This part takes the torque of three planet gears out to a belt pulley. Positions run toward the motor from the gearhead's flange face; minus is outside.

- Pulley seat: 22 mm diameter, from −56 to −20 mm, with a 6 × 6 × 28 mm key and an M8 centre thread.
- Two tapered roller bearings, bore 25 mm, occupy −9 to 6 and 31 to 46 mm. An M24 × 1.5 nut from −19 to −9 mm clamps them, with a spacer between their inner rings.
- Three planet pins have 6 mm ends on a 36 mm circle. The planets begin at 53.5 mm, behind 0.5 mm washers.
- In front of the planets, from 45.9 to 53 mm, the housing leaves a room 54 mm in diameter.
- Load: 4.75 Nm, 19 Nm peak, 600 rpm, and 1,500 N of belt pull at −39 mm.
- The pins must stay true to keep backlash small.
- 1,500 a year, running in oil.

A separate carrier would need a joint between pins and shaft, with its own play and run-out. I make both in one piece: a 50 mm disc, 6 mm thick, on the end of the shaft. It is turned from 42CrMo4, and the seats for pulley and bearings are ground.

The diameters step up from the pulley, 22, 24 and 25 mm, so bearings and nut slide on from that side. A 31 mm shoulder stops the rear bearing and keeps it off the disc.

The weakest place is the thread's run-out groove, 21.7 mm across. The belt bends it with 1,500 × 30.5 mm = 45.8 Nm, or 46 MPa, and peak torque adds 9.5 MPa of shear. That is low for this steel.

At peak each pin pushes with 19 / (3 × 0.018) = 350 N. The pin holes are reamed 5.98 mm for a press fit and held to a position of 0.02 mm. The disc's face stands at 52.9 mm, which leaves the planets 0.1 mm on this side.

The part in build123d (millimetres):

```python
"""Output shaft. The output shaft is also the planet carrier."""

import math
from types import SimpleNamespace as Sizes
from build123d import *

LEAD_IN = 0.5
TIGHT = 0.04  # interference of a press fit
RELIEF, RELIEF_DEPTH = 2, 0.3  # grinding reliefs
PITCH = {3: 0.5, 4: 0.7, 5: 0.8, 6: 1, 8: 1.25, 10: 1.5, 12: 1.75}
BEARING = {3205: (25, 52, 20.6), 6000: (10, 26, 8), 6201: (12, 32, 10), 6204: (20, 47, 14), 6206: (30, 62, 16), 6307: (35, 80, 21), 6803: (17, 26, 5), 32005: (25, 47, 15)}
GEAR = Sizes(
    at=(326, 97, 38), side=76, flange_t=7, chamfer=2.5, pilot=70, pilot_h=18, bolt_circle=85, bolt_hole=6.6,
    shaft=22, shaft_l=56, shaft_end=36, centre_thread=8, key=(6, 28, 3.5),  # DIN 6885 key: width, length, depth in the shaft
    seal=(35, 52, 7), nut_holes=(2.5, 30, 73), barrel=74, waist=(71, 17), scoop=(12, 34.5), plate_z=39, ring_z=48, input_z=71, input_t=8, neck=72,
    adapter_z=93, adapter_t=8, adapter=72, tie=(5, 40), tie_at=30.5, plug_z=28,
    # inside
    module=0.8, sun=18, planet=27, ring=72, planets=3, width=10, register=62, register_play=0.02, register_l=5, room=54, oil_port=4,
    backlash=0.01, needle_play=0.01,  # off each gear's teeth, and on the planet pins
    bearing=32005, bearing_z=(-9, 31), nut_thread=(24, 1.5), carrier=50, carrier_t=6, cheek_t=4, cheek_bore=20, pin=8, pin_end=6, needle=12, thrust=(14, 0.5),
    input_bearing=6803, input_bearing_z=71.5, input_way=23, input_seal=(20, 28, 4),
    clamp=28, clamp_z=(82, 93.5), clamp_mid=88, clamp_screw=(4, 12), clamp_at=9, slit=2, cross_slit=1, clamp_room=33, access_seat=3.5, neck_spigot=(38, 3),
    adapter_circle=49, adapter_screw=(4, 12), dowel=(3, 8))


def polar(r, angle):
    return r * math.cos(math.radians(angle)), r * math.sin(math.radians(angle))


def circle_of(d, count, start=0):
    return [polar(d / 2, start + 360 * k / count) for k in range(count)]


def rounded(points, plane=Plane.XY):
    """A face through (x, y) or (x, y, corner radius)."""
    with BuildSketch(plane) as sketch:
        with BuildLine():
            for (a, m, b), (following, _, _) in zip(bends := corner_arcs(points), bends[1:] + bends[:1]):
                if m:
                    ThreePointArc(a, m, b)
                if math.dist(b, following) > 1e-6:
                    Line(b, following)
        make_face()
    return sketch.sketch


def corner_arcs(points):
    """Start, middle and end of each corner's arc; a sharp corner has no middle."""
    arcs = []
    for before, p, after in zip(points[-1:] + points[:-1], points, points[1:] + points[:1]):
        if len(p) < 3 or not p[2]:
            arcs.append((p[:2], None, p[:2]))
            continue
        c = Vector(p[:2])
        u, v = (Vector(before[:2]) - c).normalized(), (Vector(after[:2]) - c).normalized()
        half = math.radians(u.get_angle(v)) / 2
        three = c + u * (p[2] / math.tan(half)), c + (u + v).normalized() * (p[2] / math.sin(half) - p[2]), c + v * (p[2] / math.tan(half))
        arcs.append(tuple((q.X, q.Y) for q in three))
    return arcs


def section(points):
    """Half a section through the axis, as (r, z)."""
    return rounded(points, Plane.XZ)


def tube(inner, outer, z0, z1):
    return section([(inner / 2, z0), (outer / 2, z0), (outer / 2, z1), (inner / 2, z1)])


def hole(at, way, d, depth, **kind):
    """A machined hole. kind: through, tap (with pitch), ream, flat, cbore (d, depth), csk (d) with its cone, and jig if it is drilled in one."""
    h = Sizes(**{**dict(at=tuple(at), way=tuple(way), d=d, depth=depth, through=False, tap=False, ream=False, flat=False, cbore=None, csk=None, cone=90, jig=False, pitch=PITCH.get(d)), **kind})
    h.drill = round(d - h.pitch, 1) if h.tap else round(d - 0.2, 1) if h.ream else d
    h.drilled = depth + (0 if h.through else 2 * h.pitch if h.tap else 1 if h.ream and not h.jig else 0)
    h.point = 118 if h.jig else 140
    return h


def hole_section(h):
    r, tip = h.d / 2, 0 if h.flat or h.through else h.drill / 2 * math.tan(math.radians(90 - h.point / 2))
    if h.cbore:
        mouth = [(h.cbore[0] / 2, -1), (h.cbore[0] / 2, h.cbore[1]), (r, h.cbore[1])]
    elif h.csk:
        mouth = [(h.csk / 2, -0.01), (h.csk / 2, 0), (r, (h.csk / 2 - r) / math.tan(math.radians(h.cone / 2)))]
    else:
        mouth = [(r, -0.01)]
    end = [(r, h.depth)] + ([(h.drill / 2, h.depth), (h.drill / 2, h.drilled)] if h.drilled > h.depth else [])
    return section([(0, mouth[0][1]), *mouth, *end, (0, h.drilled + tip)])


def bores(holes):
    """The solids that a list of holes takes out."""
    return [Plane(h.at, z_dir=h.way) * Solid.revolve(hole_section(h).face(), 360, Axis.Z) for h in holes]


FRONT = (0, 0, -1)
REAR = (0, 0, 1)
DOWN = (0, -1, 0)


def stepped(start, steps, edge=LEAD_IN):
    """The outline of a shaft as (r, z), with a chamfer on every step."""
    points, z, before = [], start, 0
    for (d, end, _), after in zip(steps, [s[0] for s in steps[1:]] + [0]):
        c0, c1 = (min(1 if d > 20 else edge, (d - other) / 4, (end - z) / 3) for other in (before, after))
        points += [(d / 2 - c0, z), (d / 2, z + c0)] if d > before else [(d / 2, z)]
        points += [(d / 2, end - c1), (d / 2 - c1, end)] if d > after else [(d / 2, end)]
        z, before = end, d
    return points


def reliefs(start, steps, width=RELIEF):
    """Grinding reliefs, where a ground diameter meets a shoulder: (d, z0, z1)."""
    out, z = [], start
    for k, (d, end, ground) in enumerate(steps):
        if ground and k and steps[k - 1][0] > d:
            out.append((d - 2 * RELIEF_DEPTH, z, z + width))
        if ground and k + 1 < len(steps) and steps[k + 1][0] > d:
            out.append((d - 2 * RELIEF_DEPTH, end - width, end))
        z = end
    return out


def centre_hole(f):
    m = f.centre_thread
    return hole((0, 0, -f.shaft_l), REAR, m, 2.3 * m, tap=True, csk=round(1.35 * m, 1), cone=60)


g = GEAR
g.teeth_z = g.ring_z + g.register_l + 0.5
g.orbit = g.module * (g.sun + g.planet)
g.ratio = 1 + g.ring / g.sun
g.carrier_z = g.teeth_z - g.thrust[1] - 0.1 - g.carrier_t
g.cheek_z = g.teeth_z + g.width + g.thrust[1] + 0.1
g.motor_z = g.adapter_z + g.adapter_t
g.input_stop = g.input_bearing_z + BEARING[g.input_bearing][2]
g.seal_z = g.input_stop + 1
g.keyway = g.key[0] - TIGHT / 2  # P9
g.spigot = g.register - g.register_play  # g6 in the ring's H6: the two spigots centre ring and sun on the carrier
g.planet_bore = g.needle - TIGHT / 2  # N6, which sizes the drawn cup of the HK0810
g.dowel_at = (0, -(g.register + g.barrel) / 4)
CARRIER_STEPS = [(g.shaft, g.shaft_end - g.shaft_l, True), (g.nut_thread[0], g.bearing_z[0] + 0.5, False), (BEARING[g.bearing][0] + 0.01, g.bearing_z[1] + BEARING[g.bearing][2], True),
                 (31, g.carrier_z, False), (g.carrier, g.carrier_z + g.carrier_t, False)]
THREAD_RELIEF = (g.nut_thread[0] - 2.3, CARRIER_STEPS[1][1] - 3, CARRIER_STEPS[1][1])
CARRIER_GROOVES = [*reliefs(-g.shaft_l, CARRIER_STEPS), THREAD_RELIEF]
KEY_Z = (g.shaft_end - g.shaft_l - g.shaft_l) / 2 - 1


def pin_holes(z, depth):
    return [hole((x, y, z), FRONT, g.pin_end - 0.02, depth, ream=True, through=True, csk=g.pin_end + 0.4) for x, y in circle_of(g.orbit, g.planets)]


CARRIER_HOLES = pin_holes(CARRIER_STEPS[-1][1], CARRIER_STEPS[-1][1] - CARRIER_STEPS[2][1])

end = CARRIER_STEPS[-1][1]
with BuildPart() as carrier:
    revolve(section([(0, -g.shaft_l), *stepped(-g.shaft_l, CARRIER_STEPS), (0, end)]), Axis.Z)
    for d, z0, z1 in CARRIER_GROOVES:
        revolve(tube(d, d + 4, z0, z1), Axis.Z, mode=Mode.SUBTRACT)
    with BuildSketch(Plane((0, g.key[2] - g.shaft / 2, KEY_Z), x_dir=REAR, z_dir=DOWN)):
        SlotOverall(g.key[1], g.keyway)
    extrude(amount=g.key[0], mode=Mode.SUBTRACT)
    add(bores([centre_hole(g), *CARRIER_HOLES]), mode=Mode.SUBTRACT)

result = carrier.part
```
